- Rides on a slow steering cam and holds a sprung slide away from it.
- Datum: pin axis, midway between the fork's cheeks.
- Steel pin, 4 mm diameter, fixed in the fork. The cheeks are 11 mm apart.
- Cam: rim 7.5 mm wide, centred on the datum, turning at 0.5 rpm. The pin's centre follows a path 43.5 mm from the cam's axis and drops to 39.3 mm in five recesses. It falls within 7 degrees and rises within 13. The cam's outline will be cut to suit the roller.
- Load: about 50 N running, up to 80 N if the wheel stalls.
- The pin may tilt up to 2 degrees against the cam. It tilts as it drops into a recess, and shifts up to 1.4 mm along the cam's axis as it does.
- Pool water with grit, no grease. 40,000 a year.

Speed is almost nil here, so load and friction on the rises decide. A moulded acetal roller runs on the steel pin without grease.

At 12 mm diameter the tread is three times the pin's size. Friction at the pin is therefore felt at the cam with only a third of its force. The wall over the bore is still 3.9 mm.

The roller is 10.4 mm long, which leaves 0.6 mm between the cheeks and covers the 7.5 mm rim. About 9 mm of the bore is plain, at 4.15 mm, so a stall gives 80 / (4 × 9) = 2.2 MPa.

The tread is largest in its middle and falls by 0.05 mm of radius toward each end. That is the mould's draft, with the parting line on the crown, and it also keeps the load near the middle up to 0.6 degrees of tilt. Beyond that, up to the full 2 degrees, the load goes to one end, and wear will show there first. At first an edge of the cam's rim bears on the tread. The roller overhangs the rim by only 1.45 mm at each end, and the shift of 1.4 mm in a recess uses that up at the end that leans in, so there the roller's own rounded edge can bear on the cam. The gate lies sunk in a groove across one end face, so no stub can rub on the fork.

CAD program (CadQuery, mm):

```python
"""Follower roller."""

import math
import cadquery as cq

DRAFT = 0.6
LEAN = math.tan(math.radians(DRAFT))
LAND = 6.5  # the length of a seat that is moulded without draft
LEAD_IN = 0.6
SEAT_DRAFT = 1
PIN_RUNNING_D = 4.15
GATE_SINK, GATE_GROOVE_W = 0.6, 2.4
FOLLOWER_D = 12
FOLLOWER_L = 10.4


def plain_bore(d, length, lead=LEAD_IN):
    """A running bore along z, cored by two pins that butt in its middle, with a lead-in at each end."""
    end = length / 2
    land = min(LAND, end - lead - 0.1)
    wide = d / 2 + (end - land - lead) * math.tan(math.radians(SEAT_DRAFT))
    return (
        cq.Workplane("XZ")
        .polyline([
            (0, -end),
            (wide + lead, -end),
            (wide, lead - end),
            (d / 2, -land),
            (d / 2, land),
            (wide, end - lead),
            (wide + lead, end),
            (0, end),
        ])
        .close()
        .revolve(360, (0, 0), (0, 1))
    )


def gate_groove(z):
    """A groove across a thrust face at that height: the gate's stub lies sunk in it, and it lets water in."""
    return (
        cq.Workplane("XY")
        .box(9, GATE_GROOVE_W, 2 * GATE_SINK, centered=(False, True, True))
        .translate((0, 0, z))
    )


half, r = FOLLOWER_L / 2, FOLLOWER_D / 2
roller = (
    cq.Workplane("XZ")
    .polyline([(0, -half), (r - half * LEAN, -half), (r, 0), (r - half * LEAN, half), (0, half)])
    .close()
    .revolve(360, (0, 0), (0, 1))
    .faces("<Z or >Z")
    .edges()
    .fillet(0.8)
    .cut(plain_bore(PIN_RUNNING_D, FOLLOWER_L))
    .cut(gate_groove(half))
)

result = roller
```
